The drive pulley of a belt axis slides onto a keyed 20 mm gearbox shaft, up to a shoulder, and must be kept from walking off. Design the retainer for its outer end.

With the pulley's outer face as datum, the shaft ends 1 mm inside it. The shaft has an M6 thread in its centre, 16 mm deep. The pulley's bore is 20 mm, and its keyway reaches 12.8 mm from the axis. The pulley is 106 mm in diameter, and nothing stands close in front of it.

The key carries the torque; your part sees only the belt's small side thrust and the screw's own clamping force. The shaft turns at 135 rpm and reverses every few seconds. Moist greenhouse air reaches it. Twelve are wanted each year.

A standard M6 washer is 12 mm wide and would drop into the 20 mm bore, so this one is turned to size. At 28 mm it rests on the pulley's face all round and still covers the end of the keyway.

Because the shaft stops 1 mm short, the washer bears on the pulley only, and the screw draws the pulley against the shaft's shoulder.

The washer has to bridge the open bore under the screw's head, and 3 mm would be too thin for that. An M6 screw of class 8.8 at its usual 10 N m pulls with about 8.3 kN, but 3 mm of 304 yields right through at about 6.4 kN, so the washer would dish into the bore and the screw would lose its grip. So it is 5 mm thick, which bears about 17.6 kN. Stainless 304 needs no coating in moist air. The 6.6 mm hole clears an M6 x 16 screw, which reaches 10 mm into the shaft's thread. Thread lock guards it against the constant reversing.

The part in build123d (millimetres):

```python
"""Pulley washer."""

from build123d import *

WASHER_D = 28
WASHER_T = 5  # bridges the pulley's open bore under the screw's pull


def outline(corners):
    """A polygon; a third number rounds that corner."""
    with BuildSketch(mode=Mode.PRIVATE) as sketch:
        with BuildLine():
            Polyline(*[c[:2] for c in corners], close=True)
        make_face()
        for x, y, r in (c for c in corners if len(c) > 2):
            fillet(sketch.vertices().sort_by_distance((x, y, 0))[0], r)
    face = sketch.face()
    return face if face.normal_at().Z > 0 else -face


def turned(points):
    """A solid of revolution about z, from (radius, z) points."""
    with BuildPart(mode=Mode.PRIVATE) as part:
        revolve(Plane.XZ * outline(points), axis=Axis.Z)
    return part.part


EDGE = 0.5  # chamfer on both outer edges
PULLEY_WASHER = (WASHER_D, 6.6, WASHER_T)


def sleeve(d, bore, length):
    r = d / 2
    return turned([(bore / 2, 0), (r - EDGE, 0), (r, EDGE), (r, length - EDGE), (r - EDGE, length), (bore / 2, length)])


result = sleeve(*PULLEY_WASHER)
```
